- Closes the drain of a clear plastic cup that collects condensed water and ethanol. Users undo it by hand, in gloves, to empty the cup.
- Datum: the flat seat on the cup's side, on the drain's horizontal axis.
- Thread in the cup: M10 x 1, 12 mm long from the seat inward.
- Seal: an FKM washer, 10 mm inside, 16 outside and 1.5 thick, squeezed to 1.2 mm.
- Room: the seat is flat for about 11 mm round the axis. The bench is 22.5 mm below the axis. Outward nothing is in the way.
- Load: at most 111 mm of liquid, or 1.1 kPa, and about 0.2 N m to tighten or loosen (estimate, to be tested).
- 15 to 30 °C. One per machine, 2,000 a year.

Gloved fingers set the head: it is 18 mm across and 6 mm high, with 14 grooves round its edge. To give 0.2 N m, two fingers push with 200/18 = 11 N each. The head covers the 16 mm washer and stays inside the flat seat.

- Polypropylene stands water and ethanol. Moulding forms thread, grooves and slot in one shot, with no machining afterwards.
- The shank is 14 mm long, with an M10 x 1 thread. Past the squeezed washer it reaches 12.8 mm in, so it uses the whole 12 mm of the cup's thread.
- The end is chamfered to 8.8 mm, which helps it to start.
- A 6 mm bore runs up the shank and 2 mm into the head. It leaves 2 mm to the thread's crests, where a solid 10 mm shank would sink as it cools and spoil the thread.
- A slot 12 mm long, 1.6 wide and 2 deep takes a flat screwdriver if the plug sticks. It leaves 2 mm of plastic above the bore.

CAD program (CadQuery, mm):

```python
"""Drain plug. z = 0 is the face that bears on the seal."""

import cadquery as cq


def turned(shape):
    """A solid of revolution about z through the (radius, z) points."""
    return (
        cq.Workplane("XZ")
        .polyline([(0, shape[0][1]), *shape, (0, shape[-1][1])])
        .close()
        .revolve(360, (0, 0, 0), (0, 1, 0))
    )


head = (
    cq.Sketch()
    .circle(9)
    .parray(9.3, 0, 360, 14)
    .circle(1.1, mode="s")
    .reset()
)

slot = (
    cq.Workplane("XY", origin=(0, 0, 6))
    .workplane(invert=True)
    .rect(12, 1.6)
    .extrude(2, taper=2)
)

result = (
    cq.Workplane("XY")
    .placeSketch(head)
    .extrude(6, taper=1)
    .union(turned([(4.4, -14), (5, -13.4), (5, 0)]))
    .cut(turned([(3, -14), (2.8, 2)]))
    .cut(slot)
)
```
